- A column that is swung by hand must stop after half a turn each way, so that its cables don't wind up. This part passes the column's push to one of two rubber buffers.
- Datum: the slew axis and the base plate's top.
- It turns freely on a fixed vertical sleeve, 20 mm in diameter and 45.5 mm high, 40 mm from the slew axis. An M12 screw clamps the sleeve under a 24 mm washer, which also keeps the part from lifting off.
- A 30 mm pin under the column circles at 102 mm radius, from 7 to 52 mm above the base plate.
- The buffers, 40 mm in diameter with their centres 25 mm up, meet the part's flanks 106 mm from its pivot. They are placed to suit its width.
- Each buffer pushes back with up to 9 kN.
- Room: 171 mm radius about the slew axis, 52 mm high.
- Greasy, enclosed place. 40 a year.

Because the dog swings aside, the pin can come right round to the far side from either direction. A fixed stop would take its own width out of the turn.

The pin meets the dog about 54 mm from its pivot, the buffer at 106 mm. The greatest bending moment is 9 kN x 52 mm = 0.47 kN m, at the pin. A bar 30 mm wide and 45 mm high has a section modulus of 6,750 mm3, so the stress is 69 MPa. S235 flat bar does that, sawn to 144 mm and drilled. It must be bright drawn: rolled bar can be up to 1 mm over its 45 mm, and the washer would then clamp the dog instead of the sleeve.

The bar reaches 124 mm from the pivot, which covers nearly all of the buffer's face and stays inside the 171 mm radius. Its 45 mm height leaves 0.5 mm of play on the sleeve, and the 20.5 mm bore turns freely. Beside the bore only 4.75 mm of steel remains on each side. That is the thinnest place, but it lies at the pivot, where the bending moment has faded out.

The model, in CadQuery:

```python
"""Slew dog. Its origin lies on the sleeve's axis, 40 mm from the slew axis, at the base plate's top."""

import cadquery as cq

DOG_X = (-20, 124)
DOG_W = 30
DOG_H = 45
SLEEVE_D = 20
SLEEVE_PLAY = 0.5


def make_slew_dog():  # it turns on a sleeve that its screw clamps
    return (
        cq.Workplane("XY")
        .center(sum(DOG_X) / 2, 0)
        .rect(DOG_X[1] - DOG_X[0], DOG_W)
        .extrude(DOG_H)
        .cut(cq.Workplane("XY").circle((SLEEVE_D + SLEEVE_PLAY) / 2).extrude(DOG_H))
    )


result = make_slew_dog()
```
